Users slide this battery pack into a drone's tail and carry it loose in a bag. Design the lower half of its case. Datum on the craft's centreline: x left, y aft, z up.

- Drone: opening 31.3 mm wide, z 16.65 to 32.65, in a tail wall at y 72; two rails at x ±13, tops at z 16.8. The pack starts at y 3.5. A groove in the opening's floor, x 5.6 to 7.6 and down to z 15.6, allows only one way up.
- Upper half: permanent joint at z 24.65. Its latch bends down to z 28.7 near y 76 and must not touch the cell.
- Cell: 28 x 60 x 10 mm, y 15 to 75, on thin tape.
- Board: upright, 27.8 x 13 x 0.8 mm, front at y 9.5, with an 11 x 4.6 mm plug forward at z 24.65 and a USB port to the left.

It must resist fire and a 1 m fall. 200,000 a year.

A lithium cell in a bag calls for a flame-retardant case that does not crack, so I use PC-ABS of class V0, injection moulded. The grade must be rated V0 at 1 mm or thinner, as these walls are; many reach it only at 1.5 mm. The 30.8 mm width leaves 0.25 mm a side in the opening. Walls of 1 mm then leave just enough for the 28 mm cell.

The two halves are welded, because screws would need room that the cell takes. A ridge 0.5 mm wide and 0.3 mm high runs round the rim and melts into the upper half, and four small tongues help to place the halves first. The rear two place them sideways at the tail, to about 0.25 mm; the front two only stop the upper half from sliding aft. The welding nest must therefore hold the two in line lengthwise, and sideways at the front. The tongues' tops are 0.95 mm thick, a little less than the 1 mm ribs below them; at 1.05 mm they would overhang those ribs by 0.04 mm a side and catch in the mould.

Outside the drone the case widens to 34.8 mm as a grip, with ribs on its sides. A key 1.2 mm wide and 1 mm high under the front runs through the groove, so an upside-down pack stops at the door. Pairs of ribs hold the board upright. A rib behind the cell rises to z 28.7 and stops the latch. Notches admit plug and USB cable, and three slots near the charger let heat out. Over both halves the USB notch is 8.2 mm high and 3.4 mm wide, which passes a Micro-B plug but not a USB-C one, 8.25 mm wide. The board must therefore carry a Micro-B port, with its mouth out in the notch, 1.5 mm past the board's edge.

The model, in build123d:

```python
"""Battery base."""

import math
from types import SimpleNamespace as Sizes
from build123d import *

DRAFT = 1.0
RIB_DRAFT = 0.6
PLAY = 0.1
TAIL_Y = 72.0
BATTERY = Sizes(x=15.4, y=(3.5, 78.5), z=(16.9, 32.4), wall=1.0, cap=17.4, latch=(14.0, 54.5, 76.1), latch_t=1.8, tab=(3.4, 3.2), barb_y=69.5, barb=1.15, latch_turn=5.0, latch_travel=1.9, key=(6.0, 7.2, 1.0), board_y=9.5, plug=(11.0, 4.6))
BATTERY_MID = sum(BATTERY.z) / 2
BATTERY_GRIPS, BATTERY_VENTS, DIRECTOR = (73.4, 75.2), (5.8, 7.8, 12.8), (0.5, 0.3)  # y of the cap's ribs and of the slots by the charger; the weld's ridge, wide and high
BATTERY_PLAN = [(BATTERY.x, BATTERY.y[0], 1.5), (BATTERY.x, TAIL_Y + 0.3, 0), (BATTERY.cap, TAIL_Y + 0.3, 0), (BATTERY.cap, BATTERY.y[1], 2.5)]


def outline(points, inset=0.0, level=0.0, on=Plane.XY):
    """The face within anticlockwise points (x, y, corner radius), moved in by inset."""
    corners, ends = [Vector(p[0], p[1], level) for p in points], []
    for k, here in enumerate(corners):
        a, b = (here - corners[k - 1]).normalized(), (corners[(k + 1) % len(corners)] - here).normalized()
        turn = math.atan2(a.cross(b).Z, a.dot(b))
        inward = (Vector(-a.Y, a.X) + Vector(-b.Y, b.X)).normalized()
        here += inward * (inset / math.cos(turn / 2))
        r = points[k][2] if len(points[k]) > 2 else 0
        r = r and max(r - math.copysign(1, turn) * inset, 0.15)
        run = r * abs(math.tan(turn / 2))
        ends.append((here - a * run, here + inward * math.copysign(r / math.cos(turn / 2) - r, turn), here + b * run, r))
    edges = []
    for (start, middle, end, r), following in zip(ends, ends[1:] + ends[:1]):
        edges += [Edge.make_three_point_arc(start, middle, end)] if r else []
        edges += [Edge.make_line(end, following[0])] if (following[0] - end).length > 1e-4 else []
    return Face(Wire(edges)).transform_shape(on.reverse_transform)


def whole(half):
    """A left half outline and its mirror image."""
    return [*half, *((-p[0], *p[1:]) for p in reversed(half) if p[0])]


def oblong(x0, x1, y0, y1, r=0.0):
    (x0, x1), (y0, y1) = sorted((x0, x1)), sorted((y0, y1))
    return [(x0, y0, r), (x1, y0, r), (x1, y1, r), (x0, y1, r)]


def lean(height, draft=DRAFT):
    return abs(height) * math.tan(math.radians(draft))


def blend(levels, on=Plane.XY):
    """A ruled solid through levels (height, points, inset)."""
    return Solid.make_loft([outline(points, inset, level, on).outer_wire() for level, points, inset in levels], ruled=True)


def pad(points, root, tip, inset=0.0, draft=DRAFT, edge=0.0, on=Plane.XY):
    """An extrusion that narrows by its draft from root to tip, with a chamfer round the tip."""
    if not draft and not edge:
        return Solid.extrude(outline(points, inset, root, on), on.z_dir * (tip - root))
    knee, less = tip - math.copysign(edge, tip - root), inset + lean(tip - root, draft)
    return blend([(root, points, inset), (knee, points, less)] + [(tip, points, less + edge)] * bool(edge), on)


def block(x0, x1, y0, y1, z0, z1):
    return pad(oblong(x0, x1, y0, y1), z0, z1, draft=0)


def rib(a, b, root, tip, thick=1.0, on=Plane.XY):
    """A straight rib from a to b, of that thickness at its tip."""
    a, b = Vector(*a[:2]), Vector(*b[:2])
    side = (b - a).normalized().cross(Vector(0, 0, 1)) * (thick / 2)
    return pad([(p.X, p.Y) for p in (a + side, b + side, b - side, a - side)], root, tip, -lean(tip - root, RIB_DRAFT), RIB_DRAFT, on=on)


def both(*shapes):
    """Features of the left side and their mirror images."""
    return [*shapes, *(s.mirror(Plane.YZ) for s in shapes)]


def join(*shapes):
    add(list(shapes))


def cut(*shapes):
    add(list(shapes), mode=Mode.SUBTRACT)


def battery_ports(side):
    """The notch for the plug, and the port through which the pack is charged once it is out of the craft."""
    b, front, (wide, high) = BATTERY, BATTERY.y[0], BATTERY.plug
    return block(-wide / 2 - PLAY, wide / 2 + PLAY, front - 1, front + 2, BATTERY_MID - high / 2 - PLAY, BATTERY_MID + high / 2 + PLAY), pad(oblong(b.x - 2, b.x + 1, b.board_y - 3.3, b.board_y + 0.3), BATTERY_MID - side, BATTERY_MID + side * 4.1)


def battery_half(side):
    b, plan, face = BATTERY, whole(BATTERY_PLAN), BATTERY.z[side > 0]
    with BuildPart() as half:
        add(pad(plan, BATTERY_MID, face, edge=0.5))
        cut(pad(plan, BATTERY_MID - side, face - side * b.wall, b.wall - lean(1)))
        join(*both(*(rib((6.5, y), (9.5, y), face - side * 0.5, BATTERY_MID + side * 5.2) for y in (b.board_y - 0.62, b.board_y + 1.42))))  # slots for the board
        join(*both(*(pad(oblong(b.cap - 0.6, b.cap + 0.5, y - 0.45, y + 0.45, 0.3), BATTERY_MID, face - side * 1.5, draft=RIB_DRAFT) for y in BATTERY_GRIPS)))
        if side < 0:  # the energy director, which the weld sinks into the lid's rim
            wide, high = DIRECTOR
            ridge = lambda way: blend([(BATTERY_MID - 0.1, plan, b.wall / 2 + way * wide * 0.6), (BATTERY_MID + high, plan, b.wall / 2 + way * 0.05)])
            add(ridge(-1).cut(ridge(1)))
        cut(*battery_ports(side), *(pad(oblong(-5, 5, y - 0.5, y + 0.5, 0.5), face + side, face - side * 1.5, draft=0) for y in BATTERY_VENTS))
    return half.part


b = BATTERY
with BuildPart() as base:
    add(battery_half(-1))
    front, y = b.y[0], b.y[1] - 3.2
    tongues = [((8.5, front + 0.6), (8.5, front + 3.2), (8.5, front + 1.25), (8.5, front + 3.0)), ((b.cap - 2.9, y), (b.cap - 0.6, y), (b.cap - 2.8, y), (b.cap - 1.25, y))]
    for a, c, e, f in tongues:
        join(*both(rib(a, c, b.z[0] + 0.7, BATTERY_MID - 0.1), rib(e, f, BATTERY_MID - 0.5, BATTERY_MID + 1.2, 0.95)))  # thinner than the rib below, to leave the mould
    # the key that keeps the pack from going in upside down, and the rib that ends the latch's travel short of the cell
    x0, x1, high = b.key
    add(pad(oblong(x0, x1, front + 2, front + 10), b.z[0] + 0.3, b.z[0] - high, edge=0.2))
    add(rib((-2, b.latch[2] - 0.25), (2, b.latch[2] - 0.25), b.z[0] + 0.5, b.z[1] - b.latch_t - b.latch_travel))

result = base.part
```
